Oil is poured into a transformer's expansion drum through this part, which a bought M36 × 1.5 plug then closes. The plug's thread is 16 mm long under a 42 mm head and seals on a copper ring of 36 × 42 mm, 2 mm thick. The drum is a lying steel cylinder of 330 mm diameter with a 2 mm wall and a 45.3 mm hole at its crown. It stands outdoors, from −45 °C to hot oil, with up to about 0.3 bar inside, and 300 are made a year.

A 2 mm wall cannot hold a thread, so the plug needs a thick collar welded into the drum. The neck is turned from thick-walled S235 tube, 45 mm outside to enter the hole with 0.3 mm of play, and 55 mm long. It stands 50 mm above the crown. The other 5 mm go through the wall, which curves away by about 1.5 mm at the hole's sides.

The M36 × 1.5 thread is cut only in the top 18 mm, enough for the 14 mm of plug that enters past its ring. Below that the bore opens to 37 mm, so the tap runs out freely and the oil poured in meets no more thread. The flat top, 36 to 45 mm across, supports the whole 42 mm sealing ring. The neck is painted with the drum, except for its thread and its flat top, since paint under the copper ring would crush and let it leak. Both are masked, and greased against rust before the plug goes in.

The model, in OpenSCAD:

```openscad
// Filler neck, drawn upside down: z = 0 is its flat top, and z runs down into the drum.

$fn = 96;

FILLER_D = 45;
FILLER_L = 55;
FILLER_THREAD = 36;
FILLER_DEEP = 18;
eps = 0.01;

module ring(bore, d, high) {
    difference() {
        cylinder(d = d, h = high);
        translate([0, 0, -eps])
            cylinder(d = bore, h = high + 2 * eps);
    }
}

difference() {
    ring(FILLER_THREAD, FILLER_D, FILLER_L);
    translate([0, 0, FILLER_DEEP])
        cylinder(d = FILLER_THREAD + 1, h = FILLER_L - FILLER_DEEP + eps);
}
```
